This frame carries a tug's tow-pin unit. Datum: pin axis, z = 0 on two seats with M10 threads at (±32, ±86), between walls at y = ±105. A flanged ball bush (45 mm body, four M6 screws on a 60 mm circle) guides the pin. Trolleys snatch it along y with 785 N, up to z = 78.

Below, a block 84 wide, 116 long and 25 thick rises 50 mm from a mid-height of -171.5. Its 8 mm guide studs at y = ±33 reach x = 72 and must stop it turning. Springs pull it up from M6 anchors at x = -64, y = ±33, z = -20.

The crank motor's face is at x = 70, its shaft at z = -126: 20 mm pilot, M5 threads at y ±18, z ±22. Its crank turns inside, and reaches out to x = 61. A 12 mm sensor looks along x at y = 50, z = -111. Two sensor clamps have M4 screws at y = ±11, 70 mm above and below the shaft. 300 a year.

Bush, motor, guides and springs must keep their places to each other, so one folded sheet carries them all: a channel of 6 mm S235, laser-cut, bent twice, then tapped and countersunk.

The top lies on the seats. The snatch gives 785 x 78 = 61 N m, or 356 N on each pair of bolts. They sit 20 mm beyond the legs' ends, where the top is 106 mm wide: 11 MPa.

The motor-side leg reaches down to z = -204. Two slots of 8.5 mm guide the block's studs and end its travel 1 mm beyond the stroke each way. The motor's screws are countersunk from inside, clear of the crank. The sensor has a slot with 6 mm of adjustment, and M4 threads take the clamps. The other leg holds only the spring anchors, so it stops at z = -46 and leaves the block open for assembly.

The part in OpenSCAD (millimetres):

```openscad
// Pin cradle. Heights count from the floor here: the seats, the brief's z = 0, lie at CRADLE_Z = 308.

$fn = 96;
eps = 0.01;

SKIN = 3;
WEB = 4;
PLATE = 6;
BEND_R = 8;  // inside radius of the plate
CLEAR_5 = 5.5;  // ISO 273 medium
CLEAR_10 = 11;
SUNK = 2.24;  // head of an ISO 10642 screw, in diameters
BOTH = [-1, 1];
BELLY_Y = 65;
STEP_Y = 500;
M12 = 12;
DRIVE_Y = BELLY_Y;
DRIVE_BAY = 436;
BULKHEAD_Y = DRIVE_Y + DRIVE_BAY / 2;  // front face
SEAT_HOLE_X = 32;
SEAT_HOLE_Y = 19;
PIN_ROLLER = [16, 11, 6];
LIMIT_SET = 6;
PIN_BAY = STEP_Y - SKIN - BULKHEAD_Y - WEB;
PIN_STROKE = 50;
PIN_OVER = 1;
LM30 = [45, 123, 74, 10];
LM30_PCD = 60;
CRADLE_Z = 308;
CRADLE_X = 64;
CRADLE_L = 132;
CRADLE_LOW = 104;
CRADLE_SHORT = 262;
PIN_BLOCK_Z = 124;
PIN_BLOCK = [84, 116, 25];
PIN_BLOCK_MID = PIN_BLOCK_Z + PIN_BLOCK[2] / 2;
PIN_CRANK_Z = PIN_BLOCK_Z + PIN_BLOCK[2] + PIN_ROLLER[0] / 2 + PIN_STROKE / 2;
PIN_HOLES = [44, 36];
PIN_PILOT = 20;
GUIDE_Y = 33;
GUIDE = [8, 30];
ANCHOR_Z = 288;
PIN_LIMIT_Y = 50;
PIN_LIMIT_Z = PIN_BLOCK_Z + PIN_BLOCK[2] + PIN_STROKE - 2;  // it sees the block 2 before the pin is right up
SENSOR_CLAMP_HOLES = 22;
SENSOR_CLAMP_R = 70;

function corners(across, along) = [for (i = BOTH, j = BOTH) [i * across / 2, j * along / 2]];

PIN_MOTOR_HOLES = corners(PIN_HOLES[0], PIN_HOLES[1]);
CRADLE_BOLTS = corners(2 * SEAT_HOLE_X, PIN_BAY - 2 * SEAT_HOLE_Y);

// Upright block with its two top corners rounded.
module arch(half, bottom, top, r) {
    hull() {
        for (side = BOTH)
            translate([side * (half - r), top - r]) circle(r);
        translate([-half, bottom]) square([2 * half, 1]);
    }
}

// Section of the bent sheet, one leg shorter than the other.
module bent() {
    difference() {
        arch(CRADLE_X + PLATE, CRADLE_LOW, CRADLE_Z + PLATE, BEND_R + PLATE);
        arch(CRADLE_X, CRADLE_LOW - 1, CRADLE_Z, BEND_R);
        translate([-CRADLE_X - PLATE - 1, CRADLE_LOW - 1])
            square([PLATE + 2, CRADLE_SHORT - CRADLE_LOW + 1]);
    }
}

module rounded_rectangle(width, length, r) {
    offset(r) square([width - 2 * r, length - 2 * r], center = true);
}

// Upright slot, its length taken between the end centres.
module slot(length, width) {
    hull()
        for (side = BOTH)
            translate([0, side * length / 2]) circle(d = width);
}

// Cuts a YZ profile through the leg whose low-x face is at x.
module through_leg(x) {
    translate([x - eps, 0, 0])
        rotate([90, 0, 90])
            linear_extrude(PLATE + 2 * eps) children();
}

module web_holes() {
    translate([0, 0, CRADLE_Z - eps])
        linear_extrude(PLATE + 2 * eps) {
            circle(LM30[0] / 2 + 0.15);
            for (p = CRADLE_BOLTS)
                translate(p) circle(d = CLEAR_10);
            for (a = [45 : 90 : 315])
                rotate(a) translate([LM30_PCD / 2, 0]) circle(d = 6);
        }
}

module motor_side() {
    for (side = BOTH)
        translate([side * GUIDE_Y, PIN_BLOCK_MID + PIN_STROKE / 2])
            slot(PIN_STROKE + 2 * PIN_OVER - 0.5, GUIDE[0] + 0.5);
    translate([PIN_LIMIT_Y, PIN_LIMIT_Z]) slot(LIMIT_SET, M12 + 0.5);
    translate([0, PIN_CRANK_Z]) {
        circle(PIN_PILOT / 2 + 0.5);
        for (p = corners(SENSOR_CLAMP_HOLES, 2 * SENSOR_CLAMP_R))
            translate(p) circle(d = 4);
    }
}

// Countersunk M5 hole, head at the origin, running along +x.
module countersunk_hole() {
    head_r = SUNK * 5 / 2;
    rotate([0, 90, 0])
        translate([0, 0, -eps]) {
            cylinder(d = CLEAR_5, h = PLATE + 2 * eps);
            cylinder(r1 = head_r + eps, r2 = 0, h = head_r + eps);
        }
}

module spring_side() {
    for (side = BOTH)
        translate([side * GUIDE_Y, ANCHOR_Z]) circle(d = 6);
}

difference() {
    union() {
        rotate([90, 0, 0])
            linear_extrude(CRADLE_L, center = true) bent();
        // the web runs on to the seats
        translate([0, 0, CRADLE_Z])
            linear_extrude(PLATE)
                rounded_rectangle(2 * (CRADLE_X - BEND_R - 3), PIN_BAY - 6, 8);
    }
    web_holes();
    through_leg(CRADLE_X) motor_side();
    for (p = PIN_MOTOR_HOLES)
        translate([CRADLE_X, p[1], PIN_CRANK_Z + p[0]]) countersunk_hole();
    through_leg(-CRADLE_X - PLATE) spring_side();
}
```
